Inside a crawler's wheel housing, a 22-tooth gear drives a 48-tooth wheel gear whose axis is 108 mm away. Fill the space between them with one gear. Both partners are hardened steel, module 1.5, 20 degrees and 10 mm wide, and all three axes lie on one line.

It runs on a ball bearing, 10 x 26 x 8, whose inner ring is held on a fixed axle. The bearing starts 1.5 mm above the gears' common lower face. At worst each mesh carries 281 N, in both directions, at about 64 rpm. The housing is greased and sealed, and should not need opening for years. 240 a year are needed, four to a machine.

The axes fix the size: 22 + 2N + 48 = 2 x 108 / 1.5, so N = 37. It shares no factor with 22 or 48, so each tooth meets all its partners in turn and wear spreads evenly.

An idler's teeth bend both ways in every turn, because one partner pushes one flank and the other the opposite one. I therefore hob it from 42CrMo4 and harden it like its partners. At 281 N the root stress is only about 50 MPa over a 10 mm face.

The bearing presses into a bore of 25.99 mm. A lip 1.5 mm thick, with a 22 mm hole, stops the outer ring at the right height and stays clear of the inner one. Nearly 13 mm of metal remains between the bore and the tooth roots, so the press fit does not distort the teeth.

CAD program (CadQuery, mm):

```python
"""Idler gear. z = 0 is the housing's inboard face; the gears' common lower face lies at z = 8.5."""

import math
import cadquery as cq

CASE_FLOOR = 8
GEAR_FACE = 10
DROP_M = 1.5
IDLER_TEETH = 37
GEAR_Z = CASE_FLOOR + 0.5
DROP_BACKLASH = 0.1
SNUG = 0.01
EDGE = 0.3


def teeth(plane, m, count, backlash):
    """The outline of a 20 degree involute gear with a tooth on +x."""
    pitch, base = m * count / 2, m * count / 2 * math.cos(math.radians(20))
    root, tip = pitch - 1.25 * m, pitch + m

    def roll(r):
        a = math.acos(min(1, base / r))
        return math.tan(a) - a

    def half(r):
        return (math.pi * m / 2 - backlash) / (2 * pitch) + roll(pitch) - roll(r)

    def spot(r, a):
        return (r * math.cos(a), r * math.sin(a))

    foot, step = max(base, root), 2 * math.pi / count
    middle = (foot + tip) / 2
    outline = plane.moveTo(*spot(root, -half(foot)))
    for a in (k * step for k in range(count)):
        if foot > root:
            outline = outline.lineTo(*spot(foot, a - half(foot)))
        outline = (
            outline.threePointArc(spot(middle, a - half(middle)), spot(tip, a - half(tip)))
            .threePointArc(spot(tip, a), spot(tip, a + half(tip)))
            .threePointArc(spot(middle, a + half(middle)), spot(foot, a + half(foot)))
        )
        if foot > root:
            outline = outline.lineTo(*spot(root, a + half(foot)))
        outline = outline.threePointArc(spot(root, a + step / 2), spot(root, a + step - half(foot)))
    return outline.close()


def tip_d(m, count):
    return m * (count + 2)


def make_idler_gear():
    top = GEAR_Z + GEAR_FACE
    shoulder = 10
    tip = tip_d(DROP_M, IDLER_TEETH) / 2
    bore, seat = 22 / 2, (26 - SNUG) / 2  # 6000

    # The outer chamfers run on 1 mm past the tooth tips
    blank = (
        cq.Workplane("XZ")
        .polyline([
            (tip - EDGE, GEAR_Z),
            (tip + 1, GEAR_Z + EDGE + 1),
            (tip + 1, top - EDGE - 1),
            (tip - EDGE, top),
            (seat + EDGE, top),
            (seat, top - EDGE),
            (seat, shoulder),
            (bore + EDGE, shoulder),
            (bore, shoulder - EDGE),
            (bore, GEAR_Z + EDGE),
            (bore + EDGE, GEAR_Z),
        ])
        .close()
        .revolve(360, (0, 0), (0, 1))
    )
    gear = teeth(cq.Workplane("XY", origin=(0, 0, GEAR_Z)), DROP_M, IDLER_TEETH, DROP_BACKLASH).extrude(GEAR_FACE)
    return gear.intersect(blank, clean=True)


result = make_idler_gear()
```
